Each rear corner of a driverless pallet truck's body is open between the steel flank and the plastic corner cover; this part closes it and backs the bumper's end. Measured from the truck's middle (x), its front face (y) and the floor (z), the flank's outer face stands at x 416.5, ends at y 323 and reaches down to z 118, and a shoulder panel, put on from the side, covers it from z 340 up and stands out to x 418. The cover is 3 mm thick; its outside is upright at x 442 from z 207 to 472. Above that it leans in to x 420 at z 502, and below it slopes out to x 500 at z 125; there it ends. The bumper's inner face stands at x 500, from z 62 to 125, and ends at y 320. A guard bar that passes on knocks arrives from the front and ends at y 317, x 454 to 499, z 82 to 94. The fork frame rises behind y 351 and needs 25 mm free. Indoor use, 400 a year.

The part has to join flank and guard bar and fill the outline between them, so a flat plate does it: S355, laser-cut, welded in and painted. The guard ends at y 317 and the flank at y 323, which makes the plate 6 mm thick, flush with the flank and 28 mm ahead of the fork frame.

Its outline follows the cover's inside, 1 mm away along the upright wall and under 2 mm along the slope, so the cover slides on without resting on the weldment. The outer edge stands at x 500 from z 62 to 116, where the bumper leans on it. Above that it is cut back to x 494 at z 125, clear of the cover's lower edge. The bumper overlaps the edge by only 3 mm, so a knock farther forward goes through the guard bar. The top ends at z 338, 2 mm under the shoulder panel. That leaves the corner open higher up: a slot 21 mm wide between panel and cover, about 160 mm high, up to the cover's lip. The plate can't rise to fill it, as it would bar the panel's way in from the side. The cover goes on after the panel, so it can bring the filling along: its designer is asked for a 3 mm ABS web glued into the cover's rear end, x 419 to 439, from z 340 up to the lip. The web slides in 2 mm above the plate and stops 1 mm beside the panel. Until the cover has it, the slot stays open.

The part in CadQuery (millimetres):

```python
"""End plate. Closes the corner cover's rear up to the shoulder panel and backs the bumper's end.

The right-hand one, drawn flat: x is the truck's x, y the height over the floor,
and z runs forward from the plate's rear face, which stands at the truck's y 323.
"""

import cadquery as cq

SKIN_T = 1.5
COVER_T = 3
FLANK_T = 6
SKIRT_X = 442
FLARE_X = 500
KNEE_Z = 207
BUMPER_LOW = 62
BUMPER_TOP = 125
SHOULDER_X = 418
SHOULDER_LOW = 340
FLANK_X = SHOULDER_X - SKIN_T - FLANK_T

root, wall, toe = FLANK_X + FLANK_T, SKIRT_X - COVER_T - 1, FLARE_X - 2 * COVER_T
plate = (
    cq.Workplane("XY")
    .polyline([
        (root, BUMPER_LOW),
        (FLARE_X, BUMPER_LOW),
        (FLARE_X, BUMPER_TOP - 9),
        (toe, BUMPER_TOP),
        (wall, KNEE_Z - 2),
        (wall, SHOULDER_LOW - 2),
        (root, SHOULDER_LOW - 2),
    ])
    .close()
    .extrude(FLANK_T)
)

result = plate
```
